This is the inner half of one roller row in a two-row omni wheel. Two of them stand back to back in every wheel, and they must be identical: 1,800 a year from one tool.

From the wheel axis and the plane of the roller pins: the back meets its twin at 9.5. The rows must end up staggered by 20°, with their bores in line. Nine pins, 3 × 26, lie tangentially at radius 40.5, 40° apart, half sunk in this part; roller sleeves are 20.2 long and rollers 19 in diameter. The outer half closes on the pin plane. It has twelve pits, 3 wide and 3.5 deep, at radius 27, and M4 screw holes every 30° at radius 23.5. The first hole lies midway between two pins, and each pit midway between two holes.

A hub spigot, 13.85 round with flats 10.55 apart, drives it with up to 1.7 N m and clamps it between a 20 mm shoulder and a cap. One roller may carry 120 N.

Identical twins can stagger themselves. A tapered dowel stands on the back at 15° and its socket lies at 165°. Turn one part over and each dowel meets the other's socket; the nine spokes then fall midway between those opposite, 20° off. The taper also pulls the two bores into line.

The part is moulded in glass-filled nylon. Spokes are 6 mm thick, and a 57 mm disc rises to 9.5 mm at the back. Solid, that disc would sink as it cools, so it is cored to a 3 mm floor, leaving 2 mm ribs, a 20 mm eye and a boss round each screw hole.

The bore is 14 mm with flats 10.6 apart and has no draft, so the spigot bears evenly along it; 0.5 mm lead-ins ease it on. Three tapered keys on the pin side enter the outer half's pits and let it close only where the screw holes line up.

CAD program (CadQuery, mm):

```python
"""Wheel core. The inner half of a row. Two cores meet back to back, each one's tapered dowel in the other's socket, which lines up their bores and staggers the rows.
Three keys enter the pits of a wheel face, and let it close only where the screw holes line up."""

from math import cos, radians, sin, tan
import cadquery as cq

M4_CLEAR = 4.5
SPIGOT_D = 14
SPIGOT_AF = 10.6
WHEEL_D = 100
ROW_PITCH = 19
ROLLERS = 9
ROLLER_D = 19
PIN_SEAT_D = 3.05
PIN_SEAT_L = 26.8
PIN_SEAT_LEAD = 0.5
GAP_W, GAP_FLOOR, GAP_R = 20.6, 29.8, 3
SPOKE_TIP, SPOKE_R, HALF_T, DRAFT = 47.5, 1, 6, 1
RECESS_RIM, RECESS_DEPTH, RECESS_ROOT, PIP_R, PIP_D, PIP_DEPTH = 1.4, 1.6, 37, 43.3, 3.2, 0.15
DISC_D = 57
POCKET_R = 23.5
POCKETS = 6
CORE_FLOOR, CORE_FILLET, CORE_BOSS_D, CORE_EYE_D, CORE_RIB = 3, 0.7, 9, 20, 2
FACE_PITS = {20.3: 2.2, 27: 3}
CORE_PIT_R, CORE_PIT_D, PIT_ANGLE = 25.5, 2.4, 15
DOWEL_D, DOWEL_PLAY, DOWEL_H, DOWEL_TAPER, KEY_D, KEY_H, BORE_LEAD = 3.4, 0.04, 2.5, 8, 2.8, 2, 0.5
PIN_R = (WHEEL_D - ROLLER_D) / 2
STEP = 360 / ROLLERS


def polar(radius, angle, across=0):
    a = radians(angle)
    return radius * cos(a) - across * sin(a), radius * sin(a) + across * cos(a)


def around(body, count, start=0):
    """Copies of a body, evenly spaced about z."""
    return cq.Workplane().newObject(
        [body.val().rotate((0, 0, 0), (0, 0, 1), start + k * 360 / count) for k in range(count)]
    )


def cone(bottom_r, top_r, height):
    return cq.Workplane(obj=cq.Solid.makeCone(bottom_r, top_r, height))


def drafted(outline, height, angle, radius=0):
    """A prism on z = 0 that narrows upward; with a negative angle it widens. The radius rounds its narrow end."""
    prism = cq.Workplane().placeSketch(outline).extrude(height, taper=angle)
    if radius:
        prism = prism.faces(">Z" if angle > 0 else "<Z").edges().fillet(radius)
    return prism


def wheel_blank():
    """Half a row: nine wedge spokes with sunk faces, standing on the plane of the pins. One spoke lies on +x."""
    wide = lambda r, rim: r * tan(radians(STEP / 2)) - (GAP_W / 2 + rim) / cos(radians(STEP / 2))

    # each spoke brings its share of the gap floors, and overlaps its neighbours there
    side = [
        (SPOKE_TIP, wide(SPOKE_TIP, 0)),
        polar(GAP_FLOOR, STEP / 2, -GAP_W / 2),
        polar(GAP_FLOOR, STEP / 2, 2),
    ]
    other_side = [(x, -y) for x, y in reversed(side)]
    outline = (
        cq.Sketch()
        .polygon([*side, (5, 0), *other_side, side[0]])
        .vertices(">>X[-2]")
        .fillet(GAP_R)
        .reset()
        .vertices(">X")
        .fillet(SPOKE_R)
        .reset()
    )
    spoke = drafted(outline, HALF_T, DRAFT).faces(">Z").edges().chamfer(0.4)
    blank = cq.Workplane().circle(POCKET_R).extrude(HALF_T).union(around(spoke, ROLLERS))

    tip = SPOKE_TIP - RECESS_RIM
    root_w, tip_w = wide(RECESS_ROOT, RECESS_RIM), wide(tip, RECESS_RIM)
    recess = (
        cq.Sketch()
        .polygon([(RECESS_ROOT, -root_w), (tip, -tip_w), (tip, tip_w), (RECESS_ROOT, root_w), (RECESS_ROOT, -root_w)])
        .vertices()
        .fillet(0.8)
        .reset()
    )
    sunk = drafted(recess, RECESS_DEPTH, 10, 0.4).rotate((0, 0, 0), (1, 0, 0), 180).translate((0, 0, HALF_T))
    pips = (
        cq.Workplane(origin=(0, 0, HALF_T))
        .polarArray(PIP_R, 0, 360, ROLLERS)
        .circle(PIP_D / 2)
        .extrude(-(RECESS_DEPTH + PIP_DEPTH))
    )
    return blank.cut(around(sunk, ROLLERS)).cut(pips)


def pin_seats():
    """Their coned ends lead a pin in as it is laid."""
    r, half = PIN_SEAT_D / 2, PIN_SEAT_L / 2
    seat = (
        cq.Workplane()
        .polyline([
            (0, -half - PIN_SEAT_LEAD),
            (r - PIN_SEAT_LEAD, -half - PIN_SEAT_LEAD),
            (r, -half),
            (r, half),
            (r - PIN_SEAT_LEAD, half + PIN_SEAT_LEAD),
            (0, half + PIN_SEAT_LEAD),
        ])
        .close()
        .revolve(360, (0, 0), (0, 1))
        .translate((PIN_R, 0, 0))
    )
    return around(seat, ROLLERS, STEP / 2)


def drafted_holes(diameter, depth, points):
    """Cored holes that open upward."""
    hole = cq.Solid.makeCone(diameter / 2, diameter / 2 + depth * tan(radians(DRAFT / 2)), depth)
    return cq.Workplane().pushPoints(points).eachpoint(lambda loc: hole.moved(loc))


def bore(height):
    """A round bore with two flats."""
    flats = cq.Workplane().rect(2 * SPIGOT_D, SPIGOT_AF).extrude(height)
    return cq.Workplane().circle(SPIGOT_D / 2).extrude(height).intersect(flats)


def bore_mouth():
    """The lead-in of a core's bore, the same at both ends."""
    flats = cq.Workplane().rect(2 * SPIGOT_D, SPIGOT_AF + 2 * BORE_LEAD).extrude(BORE_LEAD, taper=45)
    return cone(SPIGOT_D / 2 + BORE_LEAD, SPIGOT_D / 2, BORE_LEAD).intersect(flats)


top, dowel_tip = ROW_PITCH / 2, DOWEL_D / 2 - DOWEL_H * tan(radians(DOWEL_TAPER))
dowel, *pits = [polar(CORE_PIT_R, PIT_ANGLE + k * 180 / POCKETS) for k in range(2 * POCKETS)]
screws = [polar(POCKET_R, k * 180 / POCKETS) for k in range(2 * POCKETS)]

disc = cone(DISC_D / 2, DISC_D / 2 - (top - HALF_T) * tan(radians(DRAFT)), top - HALF_T)
core = (
    wheel_blank()
    .union(disc.translate((0, 0, HALF_T)))
    .edges("%CIRCLE")
    .filter(lambda e: abs(e.radius() - DISC_D / 2) < 0.01)
    .fillet(CORE_FILLET)
)

coring = (
    cq.Sketch()
    .circle(POCKET_R - 1)
    .circle(CORE_EYE_D / 2, mode="s")
    .parray(POCKET_R, 0, 360, 2 * POCKETS)
    .circle(CORE_BOSS_D / 2, mode="s")
    .reset()
    .parray(POCKET_R / 2, 0, 360, POCKETS)
    .rect(POCKET_R, CORE_RIB, mode="s")
    .reset()
    .vertices()
    .fillet(0.8)
    .reset()
)
core = core.cut(drafted(coring, top, -DRAFT, CORE_FILLET).translate((0, 0, CORE_FLOOR)))
core = core.cut(drafted_holes(CORE_PIT_D, top, pits).translate((0, 0, CORE_FLOOR)))

peg = cone((DOWEL_D - DOWEL_PLAY) / 2, dowel_tip - DOWEL_PLAY / 2, DOWEL_H).faces(">Z").edges().chamfer(0.3)
core = core.union(peg.translate((*dowel, top)))
# the pit under the dowel is cored from the other side
core = core.cut(
    drafted_holes(CORE_PIT_D, top - CORE_FLOOR, [(0, 0)])
    .rotate((0, 0, 0), (1, 0, 0), 180)
    .translate((*dowel, top - CORE_FLOOR))
)
socket = cone(dowel_tip, DOWEL_D / 2, DOWEL_H)
core = core.cut(socket.translate((-dowel[0], dowel[1], top - DOWEL_H)))

key = cone(KEY_D / 2 - 0.3, KEY_D / 2, KEY_H).translate((max(FACE_PITS), 0, -KEY_H))
core = core.union(around(key, 3, PIT_ANGLE + 360 / POCKETS))

core = (
    core.cut(drafted_holes(M4_CLEAR, top, screws))
    .cut(bore(top))
    .cut(bore_mouth())
    .cut(bore_mouth().rotate((0, 0, 0), (1, 0, 0), 180).translate((0, 0, top)))
    .cut(pin_seats())
)

result = core
```
